Inside a gas-blast interrupter, this rod pushes the moving contacts up and pulls them down, 130 mm at up to about 4.6 m/s, with a peak pull of 8.2 kN. Measured upward from its lower end, an eye with an M24 x 2 stud 22 mm long screws in at 0, and its pointed end reaches up to 40 mm. A partition with an M32 x 1.5 socket 26 mm deep seats at 316 mm. Two fixed bushes of 35 mm bore guide the rod; with the contacts down they cover 184 to 204 mm and 274 to 294 mm. Hot arc gas comes down through the partition's 22 mm bore and must get out below the bushes at every position. The eye's thread must be locked. Yearly need: 900.

The rod is both a link and an exhaust pipe, so I make it from thick stainless 304 tube with a 22 mm bore that continues the partition's. It is 342 mm long: 316 mm of shank and 26 mm of M32 x 1.5 thread. The shank is ground to 34.94 mm to run in the bushes.

Four 12 mm vents lie at 40 mm, level with the eye's point, which turns the gas outward. With the contacts fully up, the lower bush comes down to 54 mm on the rod. The vents end at 46 mm, so they never enter it.

The vents are also the weakest section. They leave about 258 mm², and 8.2 kN makes 32 MPa there, low for this steel. A cross hole at 12 mm takes an M4 set screw against the eye's thread.

The model, in OpenSCAD:

```openscad
// Actuating rod.

$fn = 96;

RUN = 0.06;
ACTUATOR_D = 35;
ACTUATOR_BORE = 22;
ACTUATOR_L = 342;
EYE_THREAD = 24;
ACTUATOR_THREAD = 32;
ACTUATOR_PITCH = 1.5;
EYE_SHANK = 22;
VENT_D = 12;
VENT_Z = 40;
PARTITION_SOCKET = 26;
ROD_LOCK = [EYE_THREAD, 12, 4];  // thread diameter, z, lock screw diameter
eps = 0.01;

// A shaft along z from start, in steps of [diameter, z at which it ends].
module stepped(start, steps)
    rotate_extrude()
        polygon([
            [0, start],
            for (i = [0 : len(steps) - 1])
                each [
                    [steps[i][0] / 2, i == 0 ? start : steps[i - 1][1]],
                    [steps[i][0] / 2, steps[i][1]]
                ],
            [0, steps[len(steps) - 1][1]]
        ]);

module lock_hole(lock)
    translate([2 - lock[0] / 2, 0, lock[1]])
        rotate([0, -90, 0])
            cylinder(d = lock[2], h = 30);

shoulder = ACTUATOR_L - PARTITION_SOCKET;

difference() {
    // The thread ends in a groove, two pitches wide from its shoulder.
    stepped(0, [
        [ACTUATOR_D - RUN, shoulder],
        [ACTUATOR_THREAD - 1.5 * ACTUATOR_PITCH, shoulder + 2 * ACTUATOR_PITCH],
        [ACTUATOR_THREAD, ACTUATOR_L]
    ]);

    translate([0, 0, -eps])
        cylinder(d = ACTUATOR_BORE, h = ACTUATOR_L + 2 * eps);
    translate([0, 0, -eps])
        cylinder(d = EYE_THREAD, h = EYE_SHANK + 4 + eps);

    // Cross vents
    for (a = [0, 90])
        translate([0, 0, VENT_Z])
            rotate([0, 90, a])
                cylinder(d = VENT_D, h = ACTUATOR_D + 2 * eps, center = true);

    lock_hole(ROD_LOCK);
}
```
